An 18 mm cable winds onto a robot's forearm as the elbow turns, and it needs a round seat there. Seen along the elbow axis, with y up the forearm, the bracket that carries the seat has a flat top at y = 86, from x −56 to 56 and at least 27 mm thick, with the cable's middle plane 13 mm from its inner edge, and flanks that widen to ±89 at y = 30 and ±118 at y = −93. The cable ends in a fixed inlet, whose mouth lies 24 mm down, parallel to the flank, from the point at bearing 13° and radius 121.5 mm; the cable comes over the top and down the other side, and must stay clear of a casting's corner at (−125, −92); the upper arm passes 23 mm from the cable's middle plane, the cable presses with up to 60 N, and 400 pieces a year run dry in dusty air.

I build the seat as an arch that straddles the bracket. It stands on the flat top alone and keeps 3 mm from the flanks along x, which is at least 2.6 mm square to them, because those are cast and vary. Only in its two upper inner corners, rounded by 5 mm, does this gap shrink, to 0.1 mm at the ends of the top, so the bracket's edges there must be broken by 2 mm.

The groove's floor has a radius of 112.5 mm, so the cable's centre runs at 121.5 and enters the inlet without a kink. From 13° to 170° it is round. Then a straight tail runs down to y = −88 and carries the cable outside the corner. The groove is 21.4 mm wide and 12 deep, and its lips stand 3 mm above the cable's centre.

Acetal lets the cable slide without grease. Milled from 25.4 mm plate, the saddle is no thicker than the bracket's top and leaves 10 mm to the upper arm. Two M5 screws go down through the groove. Their heads sit more than 3 mm below its floor, so the cable never touches them.

The model, in FreeCAD:

```python
"""Trunk saddle."""

import math

import FreeCAD as App
import Part
from FreeCAD import Vector

UP, FAR, NEAR, REAR = (Vector(*v) for v in ((0, 0, 1), (0, 1, 0), (0, -1, 0), (1, 0, 0)))
CLEAR = {3: 3.4, 4: 4.5, 5: 5.5, 6: 6.6, 8: 9, 10: 11, 12: 13.5, 16: 17.5, 20: 22}

TRUNK_D = 18
GUIDE_T, GUIDE_LIP, GUIDE_DEEP, GUIDE_CORNER = 25.4, 2, 12, 5  # thickness, the groove's lips and depth, corner radius
GUIDE_SINK = 12
CASE_DEEP = 90
BRACKET_TOP = 86
BRACKET_ROWS = [Vector(118, 17.5, -CASE_DEEP - 3), Vector(89, 15, 30), Vector(56, 13.8, BRACKET_TOP)]
FLANK = BRACKET_ROWS[1] - BRACKET_ROWS[0]
FLANK_OUT = FAR.cross(FLANK).normalize()
FLANK_R, FLANK_BEARING = BRACKET_ROWS[0].dot(FLANK_OUT), math.degrees(FLANK_OUT.getAngle(REAR))
SPLITTER_INLET = Vector(36, 0, 28)
LOOP_INNER = FLANK_R + SPLITTER_INLET.z
SADDLE_END, SADDLE_FOOT, SADDLE_GAP = 170, -88, 3
SADDLE_SCREWS = [Vector(x, BRACKET_TOP + 20, GUIDE_T / 2) for x in (-46, 46)]
SCREW_DEPTH, SINK_DEPTH = 20, 15


def polar(radius, bearing, z):
    a = math.radians(bearing)
    return Vector(radius * math.cos(a), radius * math.sin(a), z)


def saddle_plate(z, height, lip=0):
    """The saddle at its groove's floor, or with lips so high."""
    radius = LOOP_INNER - TRUNK_D / 2 + lip
    start = polar(radius, FLANK_BEARING, z)
    middle = polar(radius, (FLANK_BEARING + SADDLE_END) / 2, z)
    end = polar(radius, SADDLE_END, z)
    along = polar(1, SADDLE_END + 90, 0)
    tail = end + along * ((SADDLE_FOOT - end.y) / along.y)

    # the bracket's side, with a gap all round
    side = [(row.x + SADDLE_GAP, row.z) for row in BRACKET_ROWS]
    right = [Vector(x, y, z) for x, y in side[1:]]
    left = [Vector(-x, y, z) for x, y in side[1:]]
    toe = Vector(-side[0][0] - (SADDLE_FOOT - side[0][1]) * FLANK.x / FLANK.z, SADDLE_FOOT, z)
    heel = polar(FLANK_R + SADDLE_GAP * FLANK_OUT.x, FLANK_BEARING, z)

    arc = Part.Arc(start, middle, end).toShape()
    rest = Part.makePolygon([end, tail, toe, *left, *right[::-1], heel, start])
    plate = Part.Face(Part.Wire([arc] + rest.Edges)).extrude(UP * height)

    corners = [p + UP * (height / 2) for p in (start, tail, *left, *right)]
    edges = [e for e in plate.Edges if any(e.CenterOfMass.distanceToPoint(p) < 0.01 for p in corners)]
    return plate.makeFillet(GUIDE_CORNER, edges)


def screw_cutter(spot):
    bore = Part.makeCylinder(CLEAR[5] / 2, SCREW_DEPTH + 1, spot, NEAR)
    sink = Part.makeCylinder(GUIDE_SINK / 2, SINK_DEPTH + 0.5, spot + FAR * 0.5, NEAR)
    return bore.fuse(sink)


web = saddle_plate(GUIDE_LIP, GUIDE_T - 2 * GUIDE_LIP)
lips = [saddle_plate(z, GUIDE_LIP, GUIDE_DEEP) for z in (0, GUIDE_T - GUIDE_LIP)]
guide = web.multiFuse(lips).removeSplitter()
for spot in SADDLE_SCREWS:
    guide = guide.cut(screw_cutter(spot))

result = guide.removeSplitter()
Part.show(result)
```
